A bevel gear in a robot's wrist has a 45 mm journal, and its 49 mm shoulder stands a nominal 1.8 mm short of the inner ring of a 45 × 68 × 12 ball bearing. The part that fills this gap decides how deeply the gear meshes, so its thickness must be matched to each gear pair at assembly; it turns with the gear in grease and passes about 270 N of thrust. Each of the 600 robots a year takes one.

Since every pair needs its own thickness, I want something that starts too thick and is quickly brought down. A flat ring laser-cut from 2 mm DC01 sheet does that. The fitter measures the backlash, and the ring is ground to suit, nominally to 1.8 mm, which also makes it flat.

The bore is 45.3 mm, loose enough to slide along the journal without a press. The outside is 50 mm: it covers the gear's whole shoulder, yet bears only on the bearing's inner ring and stays away from the balls.

Hardening isn't needed. The ring doesn't slip against its neighbours. The shoulder's 0.5 mm chamfer leaves it a flat face out to 48 mm, and 270 N over the 198 mm² that bear on the ring is about 1.4 MPa.

The model, in build123d:

```python
"""Large shim."""

from typing import NamedTuple
from build123d import *

BEARINGS = {"6902": (15, 28, 7), "6805": (25, 37, 7), "6905": (25, 42, 9), "6808": (40, 52, 7), "6909": (45, 68, 12), "6810": (50, 65, 7), "6812": (60, 78, 10), "6814": (70, 90, 10)}  # ISO 15: bore, outside, width


class Mitre(NamedTuple):
    """A straight mitre gear with a splined hub; levels are measured from the apex."""
    teeth: int
    face: float
    front: float
    back: float
    shoulder: float
    spacer: float
    end: float
    bearing: str
    rows: int
    spline: int
    splined: float

    def seat_end(self):
        return self.shoulder + self.rows * BEARINGS[self.bearing][2] + self.spacer

    def spline_from(self):
        return self.end - SPLINE_RELIEF - self.splined


SPLINE_LENGTHS = {"roll": 36, "bend": 28, "flange": 20}
SPLINE_RELIEF = 10
SHIM = 1.8
LARGE_MITRE = Mitre(teeth=25, face=12, front=31.5, back=44, shoulder=52, spacer=0, end=90, bearing="6909", rows=1, spline=28, splined=20)
BEND_MITRE = LARGE_MITRE._replace(shoulder=48, rows=2, spacer=50, end=128, splined=SPLINE_LENGTHS["bend"])


def make_ring(inside, outside, width):
    with BuildPart() as part:
        with BuildSketch():
            Circle(outside / 2)
            Circle(inside / 2, mode=Mode.SUBTRACT)
        extrude(amount=width)
    return part.part


mitre = BEND_MITRE

journal = BEARINGS[mitre.bearing][0]

result = make_ring(journal + 0.3, journal + 5, SHIM)
```
